Ties the two sterns of a 1 m wide catamaran together over a litter cassette that slides out aft beneath it. It also serves as the aft handhold.

- Datum: x from the centre plane, z from the keels, y aft from the forward hull bolt.
- Hull seats: upright faces at x = ±284.5, each with M6 bolts at y = 0 and 40, z = 191. Two cross members further forward hold the hulls apart.
- A cassette rail is screwed to each side by M5 at y = 95, z = 205, from inboard.
- The cassette passes below: 490 mm wide up to z = 260, narrowing to 440 mm at z = 280. Only its runners are wider: 536 mm, at z = 214 to 218.
- Its lock, a 12 mm square bolt, enters at y = 123, x = -260, z = 249, square to a face that falls outward at 48.5 degrees. The cassette's tail floats up and down a few millimetres.
- Room: y from -23 to 148, and up to z = 318. From y = 110 aft the cassette's hood, which carries the lock, lies over it: flat at z = 318 out to x = ±206, then falling outward at 48.5 degrees.
- One person lifts up to 290 N here with both hands.
- Salt spray. Our tumbler takes 300 mm. Ten a year.

One folded sheet does it: upright legs on the hull seats, slopes at the lock's 48.5 degrees, and a flat top 408 mm wide at z = 314, clear of the cassette.

The lift sets the thickness. Two hands pull 145 N each, 62 mm from the middle. Taken as a plain beam between the legs, that is 145 × 0.221 = 32 N m. Beside a hand hole 125 mm of width is left, so 3 mm sheet sees 171 MPa. Its yield is typically 190, but only 160 is guaranteed, which is good for 30 N m. The hulls take the other 2 N m: they keep the feet from drawing together, and over the 121 mm from the bolts up to the top that is a thrust of 17 N a foot. At 2 mm the thrust would have to be 154 N, too much to count on.

The hand holes are 96 x 34 mm, for four fingers and a liner. The lock's slot is 28 mm along the slope, so the bolt also drops in when the tail floats high, and 16 mm fore and aft. The rail's screws get clinch nuts. Six more slots, 26 x 8 mm, are cut in top and slopes.

5052 bends cleanly at a 4 mm radius and stands salt. The piece is too long for the tumbler, so its edges are brushed before powder coating.

CAD program (build123d, mm):

```python
"""Bridge. Here the forward hull bolt is at y = 385, which is the brief's y = 0."""

import math
from build123d import *

RAIL_SCREW_Z = 205
RAIL_BRIDGE_Y = 480
BRIDGE_FORE, BRIDGE_AFT, BRIDGE_Z, BRIDGE_HALF, BRIDGE_SLOPE, BRIDGE_THICK = 366, 525, 312.5, 204, 48.5, 3
BRIDGE_LEG_X, BRIDGE_LEG_LOW, BRIDGE_BOLT_YS, BRIDGE_BOLT_Z = 283, 180, (385, 425), 191
BRIDGE_SLOT, BRIDGE_SLOT_Y, TOP_SLOT_X = (26, 8), 425, 178
HAND_AT = (62, 397)
HAND_HOLE = (96, 34)
HOOD_THICK = 2
HOOD_GAP = 4
HOOD_EDGE_X = 295
PIN_Y = 508
PIN_DOWN = 85
PIN_SLOT = (28, 16)


def shifted(plane, x=0, y=0, z=0):
    return Plane(plane.from_local_coords((x, y, z)), plane.x_dir, plane.z_dir)


CLEAR = {3: 3.4, 4: 4.5, 5: 5.5, 6: 6.6}
CLINCH = {4: (5.4, 7.9, 2), 5: (6.4, 8.7, 2)}  # hole, body and height of self-clinching nuts


def flanges(corners, thick, radius):
    """A sheet bent along Y through the corners (x, z) of its middle: each flange's start, end and plane in the flat, and each bend's angle."""
    ways = [Vector(b[0] - a[0], 0, b[1] - a[1]) for a, b in zip(corners, corners[1:])]
    turns = [math.atan2(a.X * b.Z - a.Z * b.X, a.dot(b)) for a, b in zip(ways, ways[1:])]
    backs = [0, *((radius + thick / 2) * math.tan(abs(turn) / 2) for turn in turns), 0]
    spans, at = [], 0
    for k, way in enumerate(ways):
        along = way.normalized()
        up, length = Vector(-along.Z, 0, along.X), way.length - backs[k] - backs[k + 1]
        spans.append((at, at + length, Plane(Vector(corners[k][0], 0, corners[k][1]) + along * (backs[k] - at) - up * thick / 2, along, up)))
        at += length + (abs(turns[k]) * (radius + neutral(thick, radius) * thick) if k < len(turns) else 0)
    return spans, [math.degrees(turn) for turn in turns]


def neutral(thick, radius):
    return 0.38 if radius <= thick else 0.43


def in_flat(span, point):
    """Where a point over a flange lies in the flat."""
    return tuple(span[2].to_local_coords(Vector(point)))[:2]


def folded(flat, corners, thick, radius):
    """The flat blank, bent."""
    spans, turns = flanges(corners, thick, radius)
    solids = []
    for (start, end, plane), turn in zip(spans, [*turns, 0]):
        flange = Solid.extrude((flat.face() & Pos((start + end) / 2, 0) * Face.make_rect(end - start, 2000)).face(), (0, 0, thick))
        solids.append(plane * flange)
        for face in flange.faces().filter_by(Plane.YZ).filter_by_position(Axis.X, end - 1e-3, end + 1e-3) if turn else []:
            solids.append(plane * Solid.revolve(face, abs(turn), Axis((end, 0, thick + radius if turn > 0 else -radius), (0, -turn, 0))))
    return solids[0].fuse(*solids[1:]).clean()


def both_sides(half):
    """The corners of a shape across the boat, from those of its port half, outermost first."""
    return [(-x, z) for x, z in half] + half[::-1]


def over_bridge(out, edge_x):
    """The port half of a line that lies so far outside the bridge's middle, from x = edge_x up to the top's corner."""
    slope = math.radians(BRIDGE_SLOPE)
    x, z = BRIDGE_HALF + out * math.tan(slope / 2), BRIDGE_Z + out
    return [(edge_x, z - (edge_x - x) * math.tan(slope)), (x, z)]


BRIDGE_BENDS = (both_sides([(BRIDGE_LEG_X, BRIDGE_LEG_LOW), *over_bridge(0, BRIDGE_LEG_X)]), BRIDGE_THICK, 4)
HOOD_OUT = BRIDGE_THICK / 2 + HOOD_GAP + HOOD_THICK / 2
HOOD_BENDS = (both_sides(over_bridge(HOOD_OUT, HOOD_EDGE_X)), HOOD_THICK, 4)
PIN_SEAT = shifted(flanges(*HOOD_BENDS)[0][0][2], flanges(*HOOD_BENDS)[0][0][1] - PIN_DOWN, PIN_Y, HOOD_THICK)  # on the hood's starboard slope


def bridge_flat():
    spans = flanges(*BRIDGE_BENDS)[0]
    with BuildSketch() as flat:
        with Locations((0, BRIDGE_FORE)):
            RectangleRounded(spans[-1][1], BRIDGE_AFT - BRIDGE_FORE, 6, align=Align.MIN)
        for leg, slope, s in ((spans[0], spans[1], -1), (spans[4], spans[3], 1)):
            with Locations(*[in_flat(leg, (s * BRIDGE_LEG_X, y, BRIDGE_BOLT_Z)) for y in BRIDGE_BOLT_YS]):
                Circle(CLEAR[6] / 2, mode=Mode.SUBTRACT)
            with Locations(in_flat(leg, (s * BRIDGE_LEG_X, RAIL_BRIDGE_Y, RAIL_SCREW_Z))):
                Circle(CLINCH[5][0] / 2, mode=Mode.SUBTRACT)
            with Locations(*[(slope[0] + (slope[1] - slope[0]) * share, BRIDGE_SLOT_Y) for share in (0.22, 0.78)],
                           in_flat(spans[2], (s * TOP_SLOT_X, BRIDGE_SLOT_Y, BRIDGE_Z))):
                SlotOverall(*BRIDGE_SLOT, mode=Mode.SUBTRACT)
            with Locations(in_flat(spans[2], (s * HAND_AT[0], HAND_AT[1], BRIDGE_Z))):
                SlotOverall(*HAND_HOLE, mode=Mode.SUBTRACT)
        with Locations(in_flat(spans[1], PIN_SEAT.origin)):
            RectangleRounded(*PIN_SLOT, 1.5, mode=Mode.SUBTRACT)  # long enough for the cassette's play, with its tail lifted by the floats
    return flat.sketch


with BuildPart() as bridge:
    add(folded(bridge_flat(), *BRIDGE_BENDS))

result = bridge.part
```
